This piston drives the locking ram of an excavator quick coupler, 600 a year, with 210 bar of hydraulic oil on either side in turn. It runs in a honed 56 mm bore with a 120 mm stroke, and must seal both ways and keep metal off the bore. The rod ends in a 23 mm long M20 x 1.5 spigot below a shoulder of 28 mm diameter. An 18 x 2 O-ring sits on the spigot, right against the shoulder, in a groove 2.65 mm wide and 18 mm across at its floor. At the end of the return stroke the piston stops on a flat end wall, where oil enters through a 6 mm hole 23.5 mm off the axis; it must start again from there. The joint with the rod must not work loose.

Full pressure presses the piston against the rod's shoulder with 21 × π/4 × (56² − 21.2²) = 44 kN. The bearing ring is about 221 mm², so it sees 200 MPa. Normalised C45 takes that. The piston is turned, 25 mm long.

Its outside is 55.6 mm, and two grooves hold bought rings. One, 10 mm wide, takes a guide ring that carries side load. The other, 4.2 mm wide, takes a double-acting seal.

The bore is threaded M20 x 1.5 and ends in a 21.2 mm seat for the O-ring. The ring stands 22 mm across, so the mouth is a 20 degree cone with rounded edges, opening beyond 22 mm. A square mouth would shave it.

A raised stop, 39 mm across and 1 mm high, meets the end wall. The oil hole's inner edge is at 20.5 mm radius, outside the stop's 19.5, so oil reaches the face at once.

Two 5 mm holes take a pin spanner. An M8 set screw under the guide ring locks the thread, and the ring keeps the screw in.

The model, in FreeCAD:

```python
"""Piston."""

import math
import FreeCAD as App
import Part
from FreeCAD import Vector

BORE = 56
PISTON_L = 25
PISTON_STOP = 39
SPIGOT_THREAD = 20
SPANNER_D = 5
SPANNER_DEEP = 4
PISTON_PITCH = 30
SET_SCREW = 8
SPIGOT_RING_GROOVE = (18, -2.65, 2.65)
RING_SEAT = 21.2
RING_LEAD_L, RING_LEAD_ANGLE, RING_LEAD_R = 1.3, 20, 0.2  # the piston's lead-in for its O-ring, with rounded edges, to ISO 3601-2
PISTON_GUIDE_GROOVE, PISTON_SEAL_GROOVE = (BORE - 3, 4, 10), (BORE - 11, 16.5, 4.2)


def groove(land, floor, start, width):
    """The four points of a groove in a turned section"""
    return [(land, start), (floor, start), (floor, start + width), (land, start + width)]


def turned(points):
    section = [Vector(d / 2, 0, z) for d, z in points]
    face = Part.Face(Part.makePolygon(section + section[:1]))
    return face.revolve(Vector(0, 0, 0), Vector(0, 0, 1), 360)


def drill(diameter, depth, point=118):
    """A drilled hole's shape, from the origin up along Z"""
    tip = depth + diameter / 2 / math.tan(math.radians(point / 2))
    return turned([(0, 0), (diameter, 0), (diameter, depth), (0, round(tip, 3))])


PISTON_D = BORE - 0.4
PISTON_OUTSIDE = [(PISTON_STOP, 0), (PISTON_STOP, 1), (PISTON_D - 1, 1), (PISTON_D, 1.5), *groove(PISTON_D, *PISTON_GUIDE_GROOVE),
                  *groove(PISTON_D, *PISTON_SEAL_GROOVE), (PISTON_D, PISTON_L - 0.5), (PISTON_D - 1, PISTON_L)]
PISTON_THREAD_L = PISTON_L - SPIGOT_RING_GROOVE[2]
RING_MOUTH = RING_SEAT + 2 * RING_LEAD_L * math.tan(math.radians(RING_LEAD_ANGLE))
PISTON_INSIDE = [(SPIGOT_THREAD, 0), (SPIGOT_THREAD, PISTON_THREAD_L), (RING_SEAT, PISTON_THREAD_L), (RING_SEAT, PISTON_L - RING_LEAD_L),
                 (RING_MOUTH, PISTON_L)]
PISTON_SET_HOLE = (-PISTON_GUIDE_GROOVE[0] / 2, 0, PISTON_GUIDE_GROOVE[1] + PISTON_GUIDE_GROOVE[2] / 2)

piston = turned(PISTON_OUTSIDE + PISTON_INSIDE[::-1])

# both edges of the O-ring's lead-in
lead_edges = [
    e for e in piston.Edges
    if isinstance(e.Curve, Part.Circle)
    and e.Curve.Center.z > PISTON_L - RING_LEAD_L - 0.01
    and e.Curve.Radius < RING_MOUTH / 2 + 0.01
]
piston = piston.makeFillet(RING_LEAD_R, lead_edges)

set_hole = Part.makeCylinder(SET_SCREW / 2, PISTON_D / 2, Vector(*PISTON_SET_HOLE), Vector(1, 0, 0))
piston = piston.cut(set_hole)

for y in (-PISTON_PITCH / 2, PISTON_PITCH / 2):
    piston = piston.cut(drill(SPANNER_D, SPANNER_DEEP).translated(Vector(0, y, 0)))

result = piston
Part.show(result)
```
